Finger rings with bands up to 6 mm wide are pushed down between two soft strips in a display tray, and this part is the skin of one strip. Taking the pocket's centre and floor as datum, the pocket is 76 mm long in x, 15.5 mm wide in y and 10 mm deep, with 2.5 mm corner radii, and the strip fills the half from y = 0, where it touches its twin, to the wall at y = 7.75 mm; inside sits a foam core 73 mm long, 8 mm high and 7.5 mm wide when free, with 1.8 mm bevels along its top, to be squeezed by about a tenth of its width. The skin must lead the band in without scratching its plating, stay down when a ring is drawn out or the strip is plucked with 10 N, wipe clean and look pale; the yearly need is 10,000.

A smooth skin that wipes clean and bends tightly round foam points to polyurethane faux leather, 0.5 mm thick, in cream. It is die-cut as a flat strip, about 33.8 by 75.5 mm, and wrapped round the core by hand, so nothing is sewn or moulded.

The top corners are rounded to 3 mm; with the twin they form a 6 mm mouth for the widest band. The edges overlap by 5 mm underneath and are glued. The outer layer comes from the crease side, so a ring pulls on the layer glued to the floor, and no edge meets the ring. That flat face is some 380 mm²; 10 N spread over it is 0.03 MPa. A pluck is not spread, though: it peels the skin up from the crease side. Gripped over 20 mm, 10 N is 0.5 N per mm of edge. Hot melt commonly holds 1 N/mm or more in peel, but this skin's backing must be proved by a pull on a glued sample.

The skin stands 9.6 mm high, which leaves 0.4 mm for glue and for staying below the rim. Its open ends clear the pocket's ends by 0.25 mm and are cut back about 1.6 mm on the wall side to follow the corners.

The part in FreeCAD (millimetres):

```python
"""Long cover. A flat strip of faux leather, wrapped round the core and lapped under it; its open ends follow the pocket's corners.

The origin is the middle of the strip's width, 3.875 mm from the pocket's centre towards the wall, on the skin's underside,
which lies on 0.3 mm of glue above the pocket's floor.
"""

import math

import FreeCAD as App
import Part
from FreeCAD import Vector

LONG_POCKET = 76
POCKET_WIDTH = 15.5
POCKET_R = 2.5
CORE_HEIGHT = 8
COVER = 0.5
LAP, LAP_GLUE = 5, 0.1  # the strip's edges overlap under the core
HEEL_R = 1
SHOULDER_R = 3
END_GAP = 0.25  # between a cover's open end and the wood
SIDE_GAP = 0.1  # where that end runs out of the pocket's corner
CORE_SEAT = 2 * COVER + LAP_GLUE
ROLL_WIDTH = POCKET_WIDTH / 2
ROLL_HEIGHT = CORE_SEAT + CORE_HEIGHT + COVER

X_AXIS = Vector(1, 0, 0)

pocket = LONG_POCKET
length = pocket - 2 * END_GAP
room_width = POCKET_WIDTH - 2 * SIDE_GAP

# centre of the room's rounded corner at the wall
corner_x = length / 2 - POCKET_R
corner_y = -ROLL_WIDTH / 2 + room_width / 2 - POCKET_R


def end_x(y):
    """Where the open end lies in the rounded corner, for a point in the middle of the cover's thickness."""
    return corner_x + math.sqrt(POCKET_R**2 - (y - corner_y) ** 2)


def flat(size_x, y, z, size_y, size_z):
    """A flat stretch of the cover, centred along x."""
    return Part.makeBox(size_x, size_y, size_z, Vector(-size_x / 2, y, z))


def bend(size_x, y, z, radius, start, end):
    """A bend of the cover round the line through y, z; radius is its outside, angles run from +y to +z."""
    centre = Vector(0, y, z)
    x, inside, outside = size_x / 2, y + radius - COVER, y + radius
    corners = [Vector(-x, inside, z), Vector(x, inside, z), Vector(x, outside, z), Vector(-x, outside, z)]
    section = Part.Face(Part.makePolygon(corners + corners[:1]))
    section.rotate(centre, X_AXIS, start)
    return section.revolve(centre, X_AXIS, end - start)


def corner_bend(y, z, radius, start, end):
    """A bend whose open ends follow the pocket's corners, square to the cover's surface."""
    middle = radius - COVER / 2
    steps = 24
    # the end surface runs a little past the bend on every side
    angles = [start + (end - start) * i / steps for i in range(-2, steps + 3)]
    rails = []
    for r in (middle - COVER, middle, middle + COVER):
        points = []
        for angle in angles:
            c, s = math.cos(math.radians(angle)), math.sin(math.radians(angle))
            points.append(Vector(end_x(y + middle * c), y + r * c, z + r * s))
        curve = Part.BSplineCurve()
        curve.interpolate(Points=points, Parameters=angles)
        rails.append(Part.Wire([curve.toShape()]))
    beyond = Part.makeLoft(rails, False, True).extrude(Vector(2 * POCKET_R, 0, 0))
    opposite = beyond.mirror(Vector(0, 0, 0), X_AXIS)
    return bend(pocket, y, z, radius, start, end).cut(beyond.Solids + opposite.Solids)


room = Part.makeBox(length, room_width, ROLL_HEIGHT, Vector(-length / 2, -ROLL_WIDTH / 2 - room_width / 2, 0))
upright = [e for e in room.Edges if abs(e.Vertexes[0].Z - e.Vertexes[1].Z) > ROLL_HEIGHT / 2]
room = room.makeFillet(POCKET_R, upright)

side = ROLL_WIDTH / 2
lap_end = side - HEEL_R
lap_z = CORE_SEAT - COVER
heel_z = lap_z + HEEL_R
outer_heel = heel_z
shoulder_y = side - SHOULDER_R
shoulder_z = ROLL_HEIGHT - SHOULDER_R
wall_height = shoulder_z - heel_z

# the shoulder's end is straight up to here, then it follows the corner
turn = math.degrees(math.acos((corner_y - shoulder_y) / (SHOULDER_R - COVER / 2)))

# from the lap's inner edge round the core to its outer edge; +y faces the wall
layers = [
    flat(pocket, lap_end - LAP, lap_z, LAP, COVER).common(room),
    corner_bend(lap_end, heel_z, HEEL_R, -90, 0),
    flat(2 * end_x(side - COVER / 2), side - COVER, heel_z, COVER, wall_height),
    corner_bend(shoulder_y, shoulder_z, SHOULDER_R, 0, turn),
    bend(length, shoulder_y, shoulder_z, SHOULDER_R, turn, 90),
    flat(length, -shoulder_y, ROLL_HEIGHT - COVER, 2 * shoulder_y, COVER),
    bend(length, -shoulder_y, shoulder_z, SHOULDER_R, 90, 180),
    flat(length, -side, heel_z, COVER, wall_height),
    bend(length, -side + outer_heel, heel_z, outer_heel, 180, 270),
    flat(pocket, -side + outer_heel, 0, lap_end + side - outer_heel, COVER).common(room),
]

cover = layers[0].fuse(layers[1:]).removeSplitter()

result = cover
Part.show(result)
```
